Tubular middle of a robot's forearm; it ties the lid at the elbow end to the bulkhead that carries wrist and hand. Distances run down from the forearm drive's output face.

- Lid: spigot 74.95 mm, rim 80 mm across whose underside is at 2.5. Twelve M3 threads evenly all round at 6.2, the first 15° from the arm's outer side.
- Bulkhead: same spigot and rim, rim top at 74.5. Eight M3 threads evenly all round at 70, the first 22.5° from the arm's outer side.
- Inside hangs the drive, 72 mm across, down to 64.
- Two sockets on the drive face outward, 45° either side of the arm's outer side, at 58. Their plugs go in after assembly and need 12 mm of opening.
- Twist up to 119 N m. At the elbow drive's peak, bending of 105 N m at the lid and 85 at the bulkhead.
- Visible in part, handled in service.
- 200 a year.

The lid and bulkhead spigots give a 75 mm bore, which clears the drive by 1.5 mm all round. Their rims give 80 mm outside, so the joints are flush. Between the rims the sleeve is 72 mm long.

The 2.5 mm wall is far stronger than bending asks. What matters is the screws: at peak bending the worst of the eight at the bulkhead takes 2 × 85 N m / (8 × 0.04 m), or 530 N along the arm. Peak twist adds 119 N m / (8 × 0.04 m), or 370 N, across it, which makes 650 N together. On a 3 mm screw in 2.5 mm of metal that is 87 MPa of bearing pressure, easy for 7075-T6.

It is turned from thick tube, since a solid bar would go mostly to chips, and then drilled radially. The lid's holes sit 3.7 mm from the end and keep 2 mm of metal beyond them. Two 13 mm ports let the plugs in without opening the forearm. The ends are chamfered 0.3 mm for handling.

The part in CadQuery (millimetres):

```python
"""Forearm sleeve. z runs up, with the drive's output face at z = 1104; +x is the arm's outer side."""

import math
import cadquery as cq

FOREARM_Z = 1104
CLEAR = {2: 2.2, 2.5: 2.7, 3: 3.4, 4: 4.5, 5: 5.5, 6: 6.6}

BEARING_TOP = -3

# the heights of the small drive's stack
bearing, gear_length, coils = (30, 55, 10), 17, 16
gear_top = BEARING_TOP - bearing[2]
gear_end = gear_top - gear_length
shield_end = gear_end - 2
coil_top = shield_end - 1.5
coil_end = coil_top - coils
back = coil_end - 2.5

FOREARM_D, FOREARM_BORE, BULKHEAD_Z, FOREARM_RIM = 80, 75, 1028, 1.5  # lid and bulkhead seat on the sleeve's ends with their rims


def radial(angle, z):
    """A plane whose depths run outward from the z axis."""
    a = math.radians(angle)
    return cq.Plane(origin=(0, 0, z), xDir=(0, 0, 1), normal=(math.cos(a), math.sin(a), 0))


def hole(on, d, a, b):
    """A cutter of diameter d from depth a to depth b."""
    return cq.Workplane(on).workplane(offset=a).circle(d / 2).extrude(b - a)


LID_SCREWS = [radial(15 + 30 * k, FOREARM_Z - 6.2) for k in range(12)]
BULKHEAD_SCREWS = [radial(22.5 + 45 * k, BULKHEAD_Z + 6) for k in range(8)]
PLUG_PORT, PLUG_PORTS = 13, [radial(angle, FOREARM_Z + back - 6) for angle in (45, -45)]  # room to plug in the wrist's leads

top, low = FOREARM_Z - 1 - FOREARM_RIM, BULKHEAD_Z + FOREARM_RIM
part = (
    cq.Workplane("XY", origin=(0, 0, low))
    .circle(FOREARM_D / 2)
    .circle(FOREARM_BORE / 2)
    .extrude(top - low)
    .edges("%CIRCLE")
    .chamfer(0.3)
)
for on in LID_SCREWS + BULKHEAD_SCREWS:
    part = part.cut(hole(on, CLEAR[3], 30, 45))
for on in PLUG_PORTS:
    part = part.cut(hole(on, PLUG_PORT, 30, 45))

result = part
```
